This cross member carries the weeding arm in a deck of slotted profile (35 mm grid, 8 mm slots). Measure from the inner face of the left side rail, where it starts. That rail is 70 mm high and has two slots, 35 mm apart, that take M8 screw heads.

At 615 mm a 35 x 70 mm rail butts against its rear face. At 510 mm a 35 mm square rail butts against the upper half of its front face. Both come with M8 button screws in their ends, whose heads must be held here and tightened with a 5 mm key after assembly. An angle under the square rail bolts to the lower half of the front face, also at 510 mm, with one M6 screw. The arm's base plate bolts on top at 372 and 610 mm, and a battery hood at 20 and 180 mm, all with M6.

It bears 125 N of arm, 30 N of pull and about 80 N of batteries. Moving rods sweep everything beyond 650 mm. Outdoor use, two a year.

I need slots on every face and the depth of the neighbouring rails, so I saw 640 mm of 35 x 70 mm slotted profile in 6063-T6 and stand it upright. It stops 10 mm short of the rods' space.

Only the left end is fastened by its own cores. Both are tapped M8, 24 mm deep, for screws whose heads slide into the side rail's two slots. The other end needs no thread, because the rail at 615 mm holds it.

The heads of the two joining rails sit in my slots, where no key can reach them from outside. I drill 7 mm holes right through the 35 mm width, in line with each screw: two at 615 mm, one above the other, and one at 510 mm in the upper half. A 5 mm key passes through from the far side. The M6 fixings on top and in front use slot nuts and need no holes. The bar is anodised.

The part in FreeCAD (millimetres):

```python
"""Arm beam. z runs along it from the left side rail's inner face, y points up and x to the rear."""

import FreeCAD as App
import Part
from FreeCAD import Vector

BAR, BEAM = 35, 70
LIP, CORE_HOLE, CORNER_CELL, CORNER_WALL = 2.5, 6.8, 4.5, 1.5
SLOT = [(0, 4.1), (LIP, 4.1), (LIP, 10), (6.3, 10), (11.5, 4.8)]  # depth, half width
SPAN = 1280
INNER_X = SPAN / 2
DECK_RAIL_XS = (-130, 470)
ARM_BEAM_LENGTH, ARM_RAIL_X = INNER_X, -25  # the beam stops short of the third arm's rods, and a rail carries its end
KEY_HOLE = 7  # lets a hexagon key through to a screw's head in the far slot
CORES = (-BAR / 2, BAR / 2)

length = ARM_BEAM_LENGTH


def rounded_bar(width, height, radius, x=0, y=0):
    """A bar along z with rounded corners, centred on x, y."""
    box = Part.makeBox(width, height, length, Vector(x - width / 2, y - height / 2, 0))
    return box.makeFillet(radius, [e for e in box.Edges if abs(e.Length - length) < 1e-6])


def prism(points):
    """A polygon extruded along the beam."""
    corners = [Vector(x, y, 0) for x, y in points]
    return Part.Face(Part.makePolygon(corners + corners[:1])).extrude(Vector(0, 0, length))


# The section of slotted profile, two cells high
groove = prism([(BAR / 2 - depth, half) for depth, half in SLOT] + [(BAR / 2 - depth, -half) for depth, half in SLOT[::-1]])
low, high = CORES
voids = [
    groove.rotated(Vector(0, 0, 0), Vector(0, 0, 1), angle).translated(Vector(0, y, 0))
    for y, angle in [(low, 0), (low, 180), (low, 270), (high, 0), (high, 180), (high, 90)]
]
voids += [Part.makeCylinder(CORE_HOLE / 2, length, Vector(0, y, 0)) for y in CORES]

corner = CORNER_CELL + 2 * CORNER_WALL
for x in (-(BAR - corner) / 2, (BAR - corner) / 2):
    for y in (-(BEAM - corner) / 2, (BEAM - corner) / 2):
        voids.append(rounded_bar(CORNER_CELL, CORNER_CELL, 1, x, y))

half = [(4.8, -11.5), (10.3, -6), (15.8, -6), (15.8, 6), (10.3, 6), (4.8, 11.5)]
voids.append(prism(half + [(-x, -y) for x, y in half]))

bar = rounded_bar(BAR, BEAM, 2).cut(voids)

# Tapped cores at the side rail, and key holes for the arm rail and the deck rail
holes = [Part.makeCylinder(8 / 2, 24, Vector(0, y, 0)) for y in CORES]
for y, z in [(low, INNER_X + ARM_RAIL_X), (high, INNER_X + ARM_RAIL_X), (high, INNER_X + DECK_RAIL_XS[0])]:
    holes.append(Part.makeCylinder(KEY_HOLE / 2, BAR, Vector(BAR / 2, y, z), Vector(-1, 0, 0)))

result = bar.cut(holes).removeSplitter()
Part.show(result)
```
